In a servo's gear train, this compound gear turns on a 1.2 mm steel pin that rises from a fixed round stub. Taking the gear's underside as z=0, the stub is 5.4 mm across up to z=0.35, then 3.9 mm up to its top at z=3.75, where the gear rests; a fixed boss limits it at z=9.15. All its mates share one axis 7.2 mm away: a 9-tooth pinion (module 0.3, shift +0.15, tip 3.4 mm) drives it at 39:9 between z=−0.35 and 1.6, a 7.56 mm toothed hub that it must not touch spans z=1.6 to 5.45, and it drives a 28-tooth wheel (module 0.4, shift −0.36, tip 11.66 mm) at z=5.45 to 9.0, at 28:8. Pressure angle is 22.5°, stall torque about 0.059 N m, reckoned back from the servo's output without friction, quantity 100,000 a year.

The driven wheel has to lie low, beside the stub, while the gear bears on the stub's top. That makes it a cup: 5.8 mm wide at the mouth and 4.3 mm above, 0.2 mm clear of the stub all round.

The cup's drum is 6.2 mm across. That leaves a 0.95 mm wall, and 7.2 − 3.78 − 3.1 = 0.32 mm to the neighbouring toothed hub. A 0.9 mm web closes it over the stub.

The upper pinion has eight teeth of module 0.4, because it carries about 59 / 1.48 = 40 N. A shift of +0.33 thickens their roots. Its 3.9 mm length covers the mating wheel's full face.

PA6-GF30 is moulded with both sets of teeth in one half, so that they run true, while the other half forms the cup. The bore is reamed to 1.22 mm and is 5.25 mm long, which keeps the gear upright on its pin.

CAD program (CadQuery, mm):

```python
"""Second gear."""

import math
import cadquery as cq

INNER_R = 0.4
DECK_Z = 14.4
FLOAT = 0.15  # the gear's end play between the stub's top and the fixed boss
PRESSURE_ANGLE, BACKLASH = 22.5, 0.03  # least backlash of a pair, in mm; the wheels' shifts add up to 0.02
WHEEL_2 = (0.3, 39, -0.23, 12.08, 11.07, 0)
PINION_2 = (0.4, 8, 0.33, 4.22, 2.92, 0)
FACE_1, FACE_2, FACE_3, FACE_4 = 0.7, 1.25, 3.55, 3.5
LEVEL_GAP, GEAR_GAP = FLOAT + 0.2, 0.2  # between two levels of the train, and between the gear and the stub
WHEEL_1_Z = DECK_Z + GEAR_GAP
WHEEL_2_Z = WHEEL_1_Z + FACE_1 + LEVEL_GAP
PINION_3_Z = WHEEL_2_Z + FACE_2 + LEVEL_GAP
WHEEL_4_TOP_Z = PINION_3_Z + FACE_4
WHEEL_3_Z = WHEEL_4_TOP_Z + LEVEL_GAP
TRAIN_TOP_Z = WHEEL_3_Z + FACE_3
BORE_D = 1.22
CORED_D = 1
PIN_CHAMFER = 0.12
HOOD_D = 3.9
HOOD_FOOT_D = 5.4
HOOD_FOOT_Z = 16
HOOD_TOP_Z = 19.4
DRUM_D, DRUM_WEB, HUB_D = 6.2, 0.9, 4.6


def polar(r, degrees):
    return r * math.cos(math.radians(degrees)), r * math.sin(math.radians(degrees))


def level(z):
    return cq.Workplane("XY", origin=(0, 0, z))


def rod(d, z0, z1):
    """A round boss or hole from z0 to z1."""
    return level(z0).circle(d / 2).extrude(z1 - z0)


def mouth(d, z, size):
    """A lead-in chamfer on a hole that starts at z and runs up."""
    return cq.Workplane(obj=cq.Solid.makeCone(d / 2 + size, d / 2, size, pnt=cq.Vector(0, 0, z)))


def gear_bore(z0, z1, reamed):
    bore = rod(BORE_D if reamed else CORED_D, z0, z1)
    return bore.union(mouth(BORE_D, z0, PIN_CHAMFER)) if reamed else bore


def lowest_circle(body, d):
    return (
        body.edges()
        .filter(lambda edge: edge.geomType() == "CIRCLE" and math.isclose(2 * edge.radius(), d, abs_tol=1e-6))
        .sort(lambda edge: edge.Center().z)[0]
    )


def toothed(teeth, z):
    """The outline of a spur gear at height z. Inside the base circle the flanks are radial; one arc joins each to the next."""
    module, count, shift, tip_d, foot_d, turn = teeth
    angle, pitch = math.radians(PRESSURE_ANGLE), 360 / count
    base_r, foot_r, tip_r = module * count / 2 * math.cos(angle), foot_d / 2, tip_d / 2

    def roll(r):
        return math.acos(min(base_r / r, 1))

    def half_tooth(r):
        at_pitch = (math.pi / 2 + 2 * shift * math.tan(angle) - BACKLASH / 2 / module) / count
        return math.degrees(at_pitch + math.tan(angle) - angle - math.tan(roll(r)) + roll(r))

    half_gap = math.radians(pitch / 2 - half_tooth(foot_r))
    root_r = foot_r * (math.cos(roll(foot_r)) - math.sin(half_gap)) / math.cos(half_gap + roll(foot_r))
    radii = [foot_r + (tip_r - foot_r) * (k / 7) ** 1.5 for k in range(8)]
    outline = level(z).moveTo(*polar(foot_r, turn * pitch - half_tooth(foot_r)))
    for k in range(count):
        middle = (k + turn) * pitch
        rising = [polar(r, middle - half_tooth(r)) for r in radii]
        falling = [polar(r, middle + half_tooth(r)) for r in reversed(radii)]
        outline = (
            outline.spline(rising[1:], includeCurrent=True)
            .threePointArc(polar(tip_r, middle), falling[0])
            .spline(falling[1:], includeCurrent=True)
            .threePointArc(polar(root_r, middle + pitch / 2), polar(foot_r, middle + pitch - half_tooth(foot_r)))
        )
    return outline.close()


reamed = True

# On its pin, cupped over the fixed stub (HOOD); WHEEL_2_Z is the gear's underside, from which these heights count
seat, neck, height = (z - WHEEL_2_Z for z in (HOOD_TOP_Z, WHEEL_3_Z - LEVEL_GAP, TRAIN_TOP_Z))
gear = (
    toothed(WHEEL_2, 0)
    .extrude(FACE_2)
    .union(rod(DRUM_D, FACE_2, seat + DRUM_WEB))
    .union(rod(HUB_D, seat + DRUM_WEB, neck))
)
gear = lowest_circle(gear, HUB_D).fillet(INNER_R)
gear = lowest_circle(gear, DRUM_D).fillet(INNER_R / 2)
gear = (
    gear.union(toothed(PINION_2, neck).extrude(height - neck))
    .cut(rod(HOOD_FOOT_D + 2 * GEAR_GAP, 0, HOOD_FOOT_Z + GEAR_GAP - WHEEL_2_Z))
    .cut(rod(HOOD_D + 2 * GEAR_GAP, 0, seat))
    .cut(gear_bore(seat, height, reamed))
)

result = gear
```
